Stator sheets for a direct-drive wheel motor: 7.2 million a year, enough to build 30 mm long stacks for two motors a vehicle. The stator stands still inside a rotor of 30 magnets, whose inner circle is 101 mm across. It runs at up to 480 rpm and gives 14 N m at its peak.

Angles and radii are from the motor's axis. The stack presses onto an aluminium rim of 66.1 mm diameter with a keyway at 0°, 4 mm wide and 1.3 mm deep. Every tooth gets its own coil of a three-phase winding: eleven turns, each of four 0.55 mm wires. Three Hall sensors sit at 140°, 180° and 220°. Their bodies are 4 mm wide, with the outer face, bevelled to 2.6 mm, at radius 49.8 mm; the sheets must keep them from moving out to the magnets. The stack has to hold together by itself before it is pressed on.

Thirty poles at 480 rpm make 120 Hz, slow enough for ordinary 0.5 mm M400-50A sheet, sixty to a stack. Stamping bore, key and teeth in one die keeps them true to each other.

I take 27 teeth. Three tooth pitches are then 40°, so all three sensors fall in slot mouths. Those mouths are widened to dovetails that hold the bevelled bodies back. The outside is 100 mm across, for an air gap of 0.5 mm. Teeth 5.2 mm wide leave about 49 mm² a slot for 21 mm² of copper, and tips 9.6 mm wide leave mouths of 1.6 to 2 mm, through which the wires drop.

A key 3.9 mm wide enters the keyway. Nine half-sheared pegs, 2 mm across and 0.3 mm high, press into the next sheet's recesses with 0.02 mm of interference, so the sheets hold together without welds. If every sheet had pegs, those of a stack's end sheet would lock into the next stack in the die, and the column would never part. So one sheet in sixty, the one whose pegs would face the next stack, has nine 1.98 mm holes punched right through in place of pegs and recesses. The pegs of the sheet beside it press into these holes with the same 0.02 mm, and each stack leaves the die in one piece and by itself. The program builds this sheet as `end_sheet`, and the one for the other fifty-nine places as `result`.

The part in build123d (millimetres):

```python
"""Lamination."""

import math
from build123d import *

DRAFT = 1  # degrees, where no other is named
SLOTS, STATOR_R, SLOT_R, STATOR_BORE_R = 27, 50, 37.5, 33
TOOTH_W, TIP_R, TIP_W = 5.2, 47.9, 9.6
SHEET_T = 0.5
KEY_W = 4
INTERLOCKS, INTERLOCK_R, INTERLOCK_D, INTERLOCK_H, INTERLOCK_PRESS = 9, 36.5, 2, 0.3, 0.02  # half-sheared pegs that hold the stack together
HALL_ANGLES = (140, 180, 220)
HALL_R = 49.1


def slope(height, draft=DRAFT):
    return abs(height) * math.tan(math.radians(draft))


def polar(r, degrees):
    return r * math.cos(math.radians(degrees)), r * math.sin(math.radians(degrees))


def outline(corners, grow=0.0, z=0.0):
    """A closed wire through corners (x, y, radius), anticlockwise, moved outward by grow."""
    points = [Vector(c[0], c[1], z) for c in corners]
    runs = []
    for k, (p, corner) in enumerate(zip(points, corners)):
        a, b = (p - points[k - 1]).normalized(), (points[(k + 1) % len(points)] - p).normalized()
        half = math.atan2(a.cross(b).Z, a.dot(b)) / 2
        out, side = Vector(a.Y + b.Y, -a.X - b.X).normalized(), math.copysign(1, half)
        p += out * (grow / math.cos(half))
        r = max(corner[2] + side * grow, 0.3) if len(corner) > 2 and corner[2] else 0
        leg = r * math.tan(abs(half))
        runs.append([p - a * leg, p - out * (side * r * (1 / math.cos(half) - 1)), p + b * leg] if r else [p])
    edges = []
    for run, following in zip(runs, runs[1:] + runs[:1]):
        edges += [Edge.make_three_point_arc(*run)] if len(run) > 1 else []
        edges.append(Edge.make_line(run[-1], following[0]))
    return Wire(edges)


def spun(profile, at=(0, 0), degrees=360, grow=0.0):
    """A profile (r, z, corner radius) turned about an upright axis."""
    return Solid.revolve(Plane.XZ * Face(outline(profile, grow)), degrees, Axis.Z).moved(Pos(*at))


def post(at, root, tip, d, draft=DRAFT):
    """A round boss or core pin, d across at its tip."""
    return spun([(0, root), (d / 2 + slope(tip - root, draft), root), (d / 2, tip), (0, tip)], at)


def hall_section(play=0.0):
    """A Hall sensor seen along the axle, its bevelled face toward the magnets."""
    half = [(HALL_R - 0.75, 2 + play), (HALL_R + play / 2, 2 + play), (HALL_R + 0.7 + play / 2, 1.3 + play)]
    return [(r, -t) for r, t in half] + half[::-1]


def lamination_blank():
    """Three slots' mouths are widened to dovetails, which hold the Hall sensors back from the magnets."""
    seat = hall_section(0.04)
    dovetail = [(TIP_R - 1, seat[0][1]), *seat[1:3], (STATOR_R + 1, seat[2][1]), (STATOR_R + 1, seat[3][1]), *seat[3:5], (TIP_R - 1, seat[5][1])]
    with BuildPart() as part:
        with BuildSketch():
            Circle(SLOT_R)
            with PolarLocations(0, SLOTS):
                Polygon((SLOT_R - 1, -TOOTH_W / 2), (TIP_R, -TOOTH_W / 2), (TIP_R, -TIP_W / 2), (STATOR_R + 1, -TIP_W / 2),
                        (STATOR_R + 1, TIP_W / 2), (TIP_R, TIP_W / 2), (TIP_R, TOOTH_W / 2), (SLOT_R - 1, TOOTH_W / 2), align=None)
            Circle(STATOR_R, mode=Mode.INTERSECT)
            Circle(STATOR_BORE_R, mode=Mode.SUBTRACT)
            with Locations((STATOR_BORE_R, 0)):
                Rectangle(2.4, KEY_W - 0.1)
            with Locations(*[Rot(0, 0, angle) for angle in HALL_ANGLES]):
                Polygon(*dovetail, align=None, mode=Mode.SUBTRACT)
        extrude(amount=SHEET_T)
    return part.part


PEGS = [polar(INTERLOCK_R, 360 * k / INTERLOCKS) for k in range(INTERLOCKS)]

# One sheet in sixty: it takes its neighbour's pegs in through holes, and has none to lock into the next stack
with BuildPart() as end:
    add(lamination_blank())
    add([post(at, -1, SHEET_T + 1, INTERLOCK_D - INTERLOCK_PRESS, 0) for at in PEGS], mode=Mode.SUBTRACT)

end_sheet = end.part

# The other fifty-nine

with BuildPart() as part:
    add(lamination_blank())
    add([post(at, SHEET_T, SHEET_T + INTERLOCK_H, INTERLOCK_D, 0) for at in PEGS])
    add([post(at, 0, INTERLOCK_H, INTERLOCK_D - INTERLOCK_PRESS, 0) for at in PEGS], mode=Mode.SUBTRACT)

result = part.part
```
